Your part holds the samples: at least 50 single 0.2 ml PCR tubes (6.1 mm at the mouth, 17° included cone, 12.5 mm deep in the well), loaded by gloved fingers. It takes its heat from a flat plate below and should warm quickly.

It stands in a round bay, 101.6 mm across at the foot and 18 mm deep. Leave at least 0.5 mm of air all round, and don't rise above the bay.

Users take it out to wash or autoclave at 121 °C. Datum: centre of the underside. Two 3 mm dowels stand 3 mm up from the plate at x ±37. Two M2.5 x 10 cap screws go down at y ±35.5 into threads 6.8 mm deep. An M5 lifting rod screws in at the centre from above. 3,000 a year.

Aluminium 6061-T6 carries heat well and survives the autoclave. A disc is turned from bar, its wells are drilled and milled to the tube's cone, and it is anodised black.

At 100 mm across it keeps 0.8 mm of air at the bay's foot. It is 17 mm high: 13 for the wells with their drill points and 4 of solid floor, which spreads the heat without much extra mass.

A 10.5 mm grid leaves 4.4 mm between tube mouths. Three places are given up to the lifting thread and the screws, which leaves 58 wells. Each has a 0.5 mm chamfer to guide the tube.

The screw heads sink 13 mm, so 6 mm of thread reaches the plate. The dowel holes are 3.3 mm wide and 4 deep, loose enough to drop on by hand. The weak spot is the rim between each screw's sink and the well outside it, only 0.4 mm at the top face.

The model, in build123d:

```python
"""Block. The origin is the centre of the top face; the brief's datum, the centre of the underside, is at z = -17."""

import math
from build123d import *

BLOCK_D = 100
EDGE = 0.4
BLOCK_H = 17
WELL_PITCH, WELL_D, WELL_CONE, WELL_LEAD = 10.5, 6.1, 17, 0.5  # the cone of a 0.2 ml PCR tube
WELL_TIP, WELL_DEPTH = 3, 12.5
CONE_DEPTH = (WELL_D - WELL_TIP) / 2 / math.tan(math.radians(WELL_CONE / 2))
WELL_ROWS = [4, 4, 3, 3, 1]  # wells on each side of the middle one, from the middle row outward
WELLS = [(i * WELL_PITCH, j * WELL_PITCH) for j in range(-4, 5) for i in range(-WELL_ROWS[abs(j)], WELL_ROWS[abs(j)] + 1) if i or abs(j) not in (0, 3)]
BLOCK_SCREWS = [(0, -35.5), (0, 35.5)]
BLOCK_DOWELS = [(-37, 0), (37, 0)]
DOWEL_HOLE = 3.3
DOWEL_ROOM = 4
BLOCK_SINK, BLOCK_SINK_H, LIFT_THREAD, LIFT_DEPTH = 5.2, 13, 5, 9


def level(z):
    return Plane.XY.offset(z)


def turned(*profile):
    """A body of revolution about z from points (r, z)."""
    with BuildPart() as body:
        with BuildSketch(Plane.XZ):
            Polygon(*profile, align=None)
        revolve(axis=Axis.Z)
    return body.part


def well_radius(depth):
    return WELL_D / 2 - depth * math.tan(math.radians(WELL_CONE / 2))


def disc(height):
    r = BLOCK_D / 2
    return turned((0, -height), (r - EDGE, -height), (r, EDGE - height), (r, -EDGE), (r - EDGE, 0), (0, 0))


def blind_hole(d, depth, core, core_depth):
    """Tapped or reamed to d, in a deeper hole with a drill's point."""
    return turned((0, 0), (d / 2, 0), (d / 2, -depth), (core / 2, -depth), (core / 2, -core_depth), (0, -core_depth - 0.18 * core))


tip, r = WELL_TIP / 2, DOWEL_HOLE / 2
with BuildPart() as block:
    add(disc(BLOCK_H))
    with Locations(WELLS):
        add(turned((0, 0), (well_radius(WELL_LEAD) + WELL_LEAD, 0), (well_radius(WELL_LEAD), -WELL_LEAD), (tip, -CONE_DEPTH), (tip, -WELL_DEPTH), (0, -WELL_DEPTH - 0.55)), mode=Mode.SUBTRACT)
    with Locations(BLOCK_SCREWS):
        CounterBoreHole(1.45, BLOCK_SINK / 2, BLOCK_SINK_H, BLOCK_H)
    add(blind_hole(LIFT_THREAD, LIFT_DEPTH, 4.2, WELL_DEPTH), mode=Mode.SUBTRACT)  # M5 for a lifting rod, an accessory
    with Locations(level(-BLOCK_H)), Locations(BLOCK_DOWELS):
        add(turned((0, 0), (r + EDGE, 0), (r, EDGE), (r, DOWEL_ROOM), (0, DOWEL_ROOM + 0.6)), mode=Mode.SUBTRACT)

result = block.part
```
